This part fills the back of a mains plug once it is wired, holds everything together and catches the socket's lid. Measure from the plug's mouth.

A nylon spigot, 38 mm outside and 32 inside, ends at 49 and has a ring groove from 45 to 47, 1.2 deep. Inside it, a carrier's floor ends at 40.5. Three pins on a 17.5 mm circle have collars from 45 and crimps to 53.5. Their cores, parted by a spacer as far as 60, run to a PVC sheath of 8.4 mm that begins at 66.5.

The lid hooks at 74, at 12 o'clock, 25 to 30 mm from the axis, with 150 N. The plug can also be pulled off the shroud with 150 N. A plasticised PVC body is moulded over this part afterwards and must fuse to it. Except at the hook, stay inside that body's radius: 23.9 at 44, 21.5 at 53, 16 at 64, 7.5 at 72.5. Yearly need: 60,000.

Live crimps have to be buried without gaps, so I insert-mould this part over the wired pins. It must fuse to a PVC sheath and a PVC body, yet carry the lid, and rigid PVC of 80 Shore D does both.

The lug is 7 mm wide. It is 7 mm deep at its knee, 17 mm off the axis, and thins to 2.5 at the tip, where the bending fades. With the lid bearing on the middle of the hook, at 27.5 mm, 150 x 10.5 / 57 is about 28 MPa, against some 45 that the material stands. A plasticised grade would tear at about 20.

A sleeve 1.5 to 1.7 mm thick wraps the spigot and fills its groove. That ring shears on π x 38 x 2 = 239 mm², or 0.6 MPa. Behind it a plain cone runs down to 11.4 mm across at 74 and holds the last 7.5 mm of sheath. A plain cone keeps the mould's steel well away from the cores.

The model, in FreeCAD:

```python
"""Inner mould."""

import FreeCAD as App
import Part
from FreeCAD import Vector
from math import cos, radians, sin, tan

DRAFT, SIDE_DRAFT = 0.5, 1.5
PLAY = 0.1
CHAMFER = 0.3
EDGE = 0.5
MARK_H = 0.3  # what an insert's gate mark takes out of the shot over it
CABLE_D = 8.4
CORE_D = 2.8
CORE_LAY = 1.85
PLUG_SHEATH_X = 66.5
COLLAR_END = 41
WEB_END = 39
SPIGOT_BORE = 32
SPIGOT_D = 38
SPIGOT_END = 49
GROOVES, GROOVE_W, GROOVE_DEPTH = (COLLAR_END, 45), 2, 1.2  # the plug body shrinks into the first, the inner mould into the second
FLOOR_END = 40.5
SEAT_END = 45
BOSS_WALL = 2
HUB_D, VANE_T, TEE_R, TEE_W = 4, 1.8, 12.5, 8
VANE = [(FLOOR_END, 13), (52, TEE_R), (60, 8)]  # x, radius
PIN_CIRCLE = 17.5
LINE_D = 5
EARTH_D = 7
PIN_COLLAR_STEP, PIN_COLLAR_END = 2.5, 46.5
BARREL_D, BARREL_END = 3.8, 53.5
CRIMP_AF, CRIMP_X, CRIMP_END = 3.3, 49, 52.5
LUG_W, LUG_X, LUG_TOP, LUG_TIP_L = 7, 74, 30, 2.5  # IEC 60309-2: the socket's lid hooks behind it, at 12 h
LUG_FOOT, LUG_KNEE = (63, 15), (67, 17)  # x, z
INNER = [(44, 19), (44.5, 20.7), (49.5, 20.5), (50.7, 19), (51, 15.5), (57, 13.5), (66.5, 8), (LUG_X, 5.7)]  # x, radius
PLUG_END = 94.5
ORIGIN, X = Vector(0, 0, 0), Vector(1, 0, 0)
LAY = [Vector(0, -sin(radians(angle)), -cos(radians(angle))) for angle in (0, 120, 240)]
PIN_AT = [way * (PIN_CIRCLE / 2) for way in LAY]
PIN_DS = [EARTH_D, LINE_D, LINE_D]
PLUG_CORES = [
    (at + Vector(BARREL_END, 0, 0), way * CORE_LAY + Vector(PLUG_SHEATH_X, 0, 0))
    for at, way in zip(PIN_AT, LAY)
]


def turned(*corners):
    """A solid of revolution about x, from corners (x, radius)."""
    points = [Vector(x, radius, 0) for x, radius in corners]
    return Part.Face(Part.makePolygon(points + points[:1])).revolve(ORIGIN, X, 360)


def rod(d, start, end):
    return Part.makeCylinder(d / 2, end - start, Vector(start, 0, 0), X)


def rounded(*corners):
    """A closed flat wire, from corners (point, fillet radius)."""
    bends = []
    for i, (at, radius) in enumerate(corners):
        if not radius:
            bends.append([at])
            continue
        back = (corners[i - 1][0] - at).normalize()
        ahead = (corners[(i + 1) % len(corners)][0] - at).normalize()
        half = back.getAngle(ahead) / 2
        start = at + back * (radius / tan(half))
        middle = at + (back + ahead).normalize() * (radius / sin(half) - radius)
        end = at + ahead * (radius / tan(half))
        bends.append([start, middle, end])
    edges = []
    for i, bend in enumerate(bends):
        edges.append(Part.LineSegment(bends[i - 1][-1], bend[0]).toShape())
        if len(bend) == 3:
            edges.append(Part.Arc(*bend).toShape())
    return Part.Wire(edges)


def drafted(outline, way, draft):
    """A prism from a flat outline along way, narrowed by the draft angle."""
    top = outline.makeOffset2D(-way.Length * tan(radians(draft))).Wires[0]
    return Part.makeLoft([outline, top.translated(way)], True, True)


def core_fan(terminal, sheath):
    path = Part.BSplineCurve()
    path.interpolate(Points=[terminal, sheath], InitialTangent=X, FinalTangent=X)
    section = Part.Wire(Part.Circle(terminal, X, CORE_D / 2).toShape())
    return Part.Wire(path.toShape()).makePipeShell([section], True, False)


def spigot_outside():
    """The spigot, with two ring grooves that lock and seal the two shots."""
    rib = SPIGOT_D / 2
    root = rib - GROOVE_DEPTH
    grooves = [corner for x in GROOVES for corner in ((x, rib), (x + PLAY, root), (x + GROOVE_W - PLAY, root), (x + GROOVE_W, rib))]
    return turned((WEB_END, 0), (WEB_END, rib + PLAY), *grooves, (SPIGOT_END, rib), (SPIGOT_END, 0))


def spigot_inside():
    return turned((FLOOR_END, 0), (FLOOR_END, SPIGOT_BORE / 2), (SPIGOT_END, SPIGOT_BORE / 2 + CHAMFER), (SPIGOT_END, 0))


def three(shape):
    return [shape.rotated(ORIGIN, X, angle) for angle in (0, 120, 240)]


def pin_carrier_back():
    """The bosses, and the spacer that keeps each core in a bay of its own."""
    end = VANE[-1][0]
    length = end - FLOOR_END
    narrowing = length * tan(radians(DRAFT))
    foot, tip = VANE_T / 2, VANE_T / 2 - narrowing
    section = Part.makePolygon([
        Vector(FLOOR_END, -foot, 0), Vector(end, -tip, 0), Vector(end, tip, 0),
        Vector(FLOOR_END, foot, 0), Vector(FLOOR_END, -foot, 0),
    ])
    vane = Part.Face(section).extrude(Vector(0, 0, SPIGOT_BORE / 2))
    hub = Part.makeCone(HUB_D / 2, HUB_D / 2 - narrowing, length, Vector(FLOOR_END, 0, 0), X)
    # a tee stiffens each vane's edge
    tee = drafted(
        rounded(*[
            (Vector(FLOOR_END, y * TEE_W / 2, TEE_R + z * VANE_T / 2), EDGE)
            for y, z in ((-1, -1), (1, -1), (1, 1), (-1, 1))
        ]),
        Vector(VANE[1][0] - FLOOR_END, 0, 0),
        DRAFT,
    )
    back = (
        hub.multiFuse(three(vane))
        .common(turned((FLOOR_END, 0), *VANE, (end, 0)))
        .multiFuse(three(tee))
    )
    for at, d in zip(PIN_AT, PIN_DS):
        boss = turned((FLOOR_END, 0), (FLOOR_END, d / 2 + BOSS_WALL + PLAY), (SEAT_END, d / 2 + BOSS_WALL), (SEAT_END, 0))
        back = back.fuse(boss.translated(at))
    return back.removeSplitter()


def pin_end(d):
    """A pin's collar and barrel, with the strands in it."""
    collar = (d + PIN_COLLAR_STEP) / 2
    # the barrel is closed on the strands to a hexagon
    corner = CRIMP_AF / cos(radians(30)) / 2
    hexagon = [
        Vector(CRIMP_X, corner * cos(radians(angle)), corner * sin(radians(angle)))
        for angle in range(0, 360, 60)
    ]
    crimp = Part.Face(Part.makePolygon(hexagon + hexagon[:1])).extrude(Vector(CRIMP_END - CRIMP_X, 0, 0))
    return (
        turned((SEAT_END, 0), (SEAT_END, collar), (PIN_COLLAR_END, collar),
               (PIN_COLLAR_END, BARREL_D / 2), (CRIMP_X, BARREL_D / 2), (CRIMP_X, 0))
        .fuse(crimp)
        .fuse(rod(BARREL_D, CRIMP_END, BARREL_END))
    )


def inner_mould_outside():
    """The lug is of this hard shot, and stands out through the soft one."""
    outline = [(LUG_X, 0), (LUG_X, LUG_TOP), (LUG_X - LUG_TIP_L, LUG_TOP), LUG_KNEE, LUG_FOOT, (LUG_FOOT[0], 0)]
    profile = rounded(*[
        (Vector(x, 0, z), LUG_TIP_L if (x, z) == LUG_KNEE else 0)
        for x, z in outline
    ])
    half = drafted(profile, Vector(0, LUG_W / 2, 0), SIDE_DRAFT)
    lug = half.fuse(half.mirror(ORIGIN, Vector(0, 1, 0)))
    return turned((INNER[0][0], 0), *INNER, (LUG_X, 0)).fuse(lug).removeSplitter()


result = (
    inner_mould_outside()
    .cut(spigot_outside())
    .fuse(spigot_inside())
    .removeSplitter()
    .cut(pin_carrier_back())
)
for at, d in zip(PIN_AT, PIN_DS):
    result = result.cut(pin_end(d).translated(at))
for core in PLUG_CORES:
    result = result.cut(core_fan(*core))
result = result.cut(rod(CABLE_D, PLUG_SHEATH_X, PLUG_END))
result = result.cut(rod(HUB_D, VANE[-1][0] - MARK_H, VANE[-1][0] + MARK_H))
result = result.removeSplitter()
Part.show(result)
```
